A spray tank slides out of a robot's nose like a drawer. This piece is fixed to the tank's front, closes the opening, and is what the user pulls.

Measure from the tank's middle plane, and from the lower edge of the nose's upright face. That face is 65 mm high. Above it the nose slopes back at 35° to the horizontal, below it at 29°.

- Opening: 338 mm wide, from 41 mm below to 111 mm above the datum; above that a slot 52 mm wide.
- A 48 mm filler neck stands square to the upper slope, 99 mm back.
- Four M5 threads, flush with the nose's outer surface, 145 mm either side: 40 mm back on the upper slope, 55 mm back on the lower.
- Behind it, a recess in the tank 192 mm wide leaves 41 mm behind the face, and 54 mm under the upper slope.
- Pull: up to 150 N, with gloves.
- Rain, sun and herbicide splashes.
- 60 a year.

The piece is a skin and a handle in one. Its pockets would come free of a mould that opens to the front, but the handle's lip would take a slide; at 60 a year I print it in PA12 and paint it against the sun.

The 2.5 mm skin follows the three faces of the nose and lies on top of them. At 348 mm wide it laps the opening by 5 mm on each side. Two pockets, 176 mm wide, are sunk into the front, one open upward and one open downward. They leave a 41 mm high bar for a gloved hand. The lower pocket is 35 mm deep from the nose's face, and its back wall still clears the tank by 3.5 mm.

The lower pocket runs 25 mm further up behind the bar's front, which stays as a lip 4 mm thick with a rounded edge, for the fingers to hook behind. Without the lip the bar could only be pinched from above and below: at a friction of 0.4 the 150 N pull would take 150 / (2 x 0.4) = 188 N of squeeze, and a strong hand pinches with about 100 N, good for 80 N of pull. Behind the lip, 33.5 mm of depth is left for gloved fingers.

A 64 mm wide tongue runs up the slope to cover the slot below the filler neck, and is cut out 1.5 mm clear round it. Four 5.5 mm holes take the screws, so the pull goes straight into the tank.

CAD program (build123d, mm):

```python
"""Hatch. The front and handle of a tank; its tongue covers the slot under the filler neck.

The brief's datum lies at x = 0, y = -165, z = 987; y runs back and z up.
"""

import math
from build123d import *

X, Y, Z = Vector(1, 0, 0), Vector(0, 1, 0), Vector(0, 0, 1)
SIDES = (-1, 1)
DOWN = (Align.CENTER, Align.CENTER, Align.MAX)
CLEAR = {3: 3.4, 4: 4.5, 5: 5.5, 6: 6.6, 8: 9, 10: 11}  # clearance holes of metric screws


def sin(degrees):
    return math.sin(math.radians(degrees))


def cos(degrees):
    return math.cos(math.radians(degrees))


def tan(degrees):
    return math.tan(math.radians(degrees))


NOSE_Y = -165
NOSE_R = 9
BROW_Z, CHIN_Z = 1052, 987  # the creases above and below its upright face
BROW, CHIN = 35, 29  # slopes of the faces beyond them
BROW_N, CHIN_N = Vector(0, -sin(BROW), cos(BROW)), Vector(0, -sin(CHIN), -cos(CHIN))
HATCH_W = 348
HATCH_BACK = -95
HATCH_LEAN = 3.6
HATCH_T = 2.5
HATCH_TONGUE = 64
GRIP_W, GRIP_FLOOR, GRIP_ROOF, GRIP_TOP_BACK, GRIP_LOW_BACK = 176, 1060, 1044, -112, -130
LIP_LOW, LIP_T, LIP_R = 1019, 4, 1.5  # the handle's lip, in front of the lower pocket
HATCH_SCREW_X, CHIN_SCREW_Y, BROW_SCREW_Y = 145, -110, -125
FILLER_Y = -66
FILLER_D = 48


def at(origin, z=Z, x=None):
    return Location(Plane(origin, x_dir=x, z_dir=z))


def outline(points, plane=Plane.XY):
    """A sketch through corners (u, v) or (u, v, radius)."""
    with BuildSketch(plane) as sketch:
        Polygon(*[p[:2] for p in points], align=None)
        for u, v, radius in (p for p in points if len(p) == 3):
            fillet(sketch.vertices().sort_by_distance((u, v, 0))[0], radius)
    return sketch.sketch


def drill(d, depth, *places):
    """Holes into the faces that the places look out of."""
    with Locations(*places):
        Cylinder(d / 2, depth, align=DOWN, mode=Mode.SUBTRACT)


def mirrored(xs):
    return [side * x for side in SIDES for x in xs]


def on_brow(x, y, inset=0):
    return at(Vector(x, y, BROW_Z + (y - NOSE_Y) * tan(BROW)) - BROW_N * inset, BROW_N, X)


def on_chin(x, y, inset=0):
    return at(Vector(x, y, CHIN_Z - (y - NOSE_Y) * tan(CHIN)) - CHIN_N * inset, CHIN_N, X)


def nose_section(inset):
    """The section through brow, face and chin, inset from the outside."""
    front, back = NOSE_Y + inset, HATCH_BACK + 20
    brow = lambda y: BROW_Z + (y - NOSE_Y) * tan(BROW) - inset / cos(BROW)
    chin = lambda y: CHIN_Z - (y - NOSE_Y) * tan(CHIN) + inset / cos(CHIN)
    return outline([(back, chin(back)), (back, brow(back)), (front, brow(front), NOSE_R - inset), (front, chin(front), NOSE_R - inset)], Plane.YZ)


def hatch_screws(inset=0):
    """Counted from the middle of the hatch."""
    return [face(x, y, inset) for x in mirrored([HATCH_SCREW_X]) for face, y in ((on_chin, CHIN_SCREW_Y), (on_brow, BROW_SCREW_Y))]


def hatch_body(inset):
    """The hatch as a solid, with the two finger pockets that leave a handle between them."""
    with BuildPart() as body:
        extrude(nose_section(inset - HATCH_T), amount=HATCH_W / 2 + inset, both=True)
        split(bisect_by=Plane(on_brow(0, HATCH_BACK).position + Y * inset, z_dir=(0, -cos(HATCH_LEAN), -sin(HATCH_LEAN))), keep=Keep.TOP)
        for back, level, way in ((GRIP_TOP_BACK, GRIP_FLOOR, 1), (GRIP_LOW_BACK, GRIP_ROOF, -1)):
            with BuildSketch(Plane.XY.offset(level - way * inset)):
                with Locations((0, back - 40)):
                    RectangleRounded(GRIP_W + 2 * inset, 80 + 2 * inset, 12 + inset)
            extrude(amount=way * 100, mode=Mode.SUBTRACT)
    return body.part


with BuildPart() as hatch:
    add(hatch_body(0))
    add(hatch_body(HATCH_T), mode=Mode.SUBTRACT)
    # Fingers hook behind this lip; it runs 1 mm into the pocket's roof and sides
    front, back = NOSE_Y - HATCH_T, NOSE_Y - HATCH_T + LIP_T
    extrude(outline([(front, GRIP_ROOF + 1), (front, LIP_LOW, LIP_R), (back, LIP_LOW, LIP_R), (back, GRIP_ROOF + 1)], Plane.YZ), amount=GRIP_W / 2 + 1, both=True)
    with BuildSketch(Plane(on_brow(0, FILLER_Y))):
        Rectangle(HATCH_TONGUE, (FILLER_Y - HATCH_BACK) / cos(BROW) + 5, align=(Align.CENTER, Align.MAX))
        Circle(FILLER_D / 2 + 1.5, mode=Mode.SUBTRACT)
    extrude(amount=HATCH_T)
    drill(CLEAR[5], HATCH_T + 1, *hatch_screws(-HATCH_T))

result = hatch.part
```
